A 100 W motor drives a robot's forearm through two spur gears, module 1, at 39 mm centres. This part carries the motor and lets the fitter set the gears' backlash.

From the motor's axis:

- Motor: 40 mm frame, 0.6 kg, 30 mm pilot 2.5 mm high, two M4 screws on a 46 mm circle, opposite each other at 45°, entering from the motor's side.
- Support: four stand-offs, 8 mm across, taking M3 screws with 7 mm washers. They are 26 mm to each side, at 1 mm and 13 mm above the axis.
- Adjustment: about 1 mm each way, straight toward or away from the other gear, whose axis is 39 mm below.
- A cable bundle runs along that lower axis. Keep 15 mm above it free.
- Gear force: up to 50 N.
- Inside a housing, dry. 300 a year.

A flat plate does the whole job, so it is cut by laser from 4 mm S235, tapped and zinc plated.

Adjustment is cut into it: each M3 screw passes through an upright slot, 3.4 mm wide and 5.4 mm long, which gives 1 mm either way. The fitter slides the motor until the gears run freely, then tightens four screws.

The plate is 64 x 41 mm. The width leaves 4.3 mm of metal outside the slots. Its lower edge is 20.5 mm below the motor's axis, so at the lowest setting it is still 17.5 mm above the cable's line.

A 30.2 mm hole takes the motor's pilot. The two M4 threads are cut in the plate itself, 4 mm deep or nearly six turns, because nuts would stand on the gear's side. The 50 N gear force is small against four clamped M3 screws.

The part in CadQuery (millimetres):

```python
"""Roll motor plate. The origin is on the motor's axis, in the face that the motor meets; +y is up, and the shaft points to +z."""

import cadquery as cq

CLEAR = {3: 3.4, 4: 4.5, 5: 5.5, 6: 6.6, 8: 9, 10: 11}  # ISO 273, medium

# A servo motor's frame, here with the standard 40 mm flange.
pilot = 30
circle = 46
motor_screw = 4
screws = 2

size = (64, 41, 4)
slots = [(x, y) for x in (-26, 26) for y in (1, 13)]
screw = 3
slot_angle = 90

plate = (
    cq.Workplane("XY")
    .box(*size, centered=(True, True, False))
    .edges("|Z")
    .fillet(size[2])
    .faces(">Z")
    .workplane(origin=(0, 0, 0))
    .hole(pilot + 0.2)
    .faces(">Z")
    .workplane(origin=(0, 0, 0))
    .pushPoints(slots)
    .slot2D(2 + CLEAR[screw], CLEAR[screw], slot_angle)
    .cutThruAll()
    .faces(">Z")
    .workplane(origin=(0, 0, 0))
    .polarArray(circle / 2, 45, 360, screws)
    .hole(motor_screw)  # tapped
)

result = plate
```
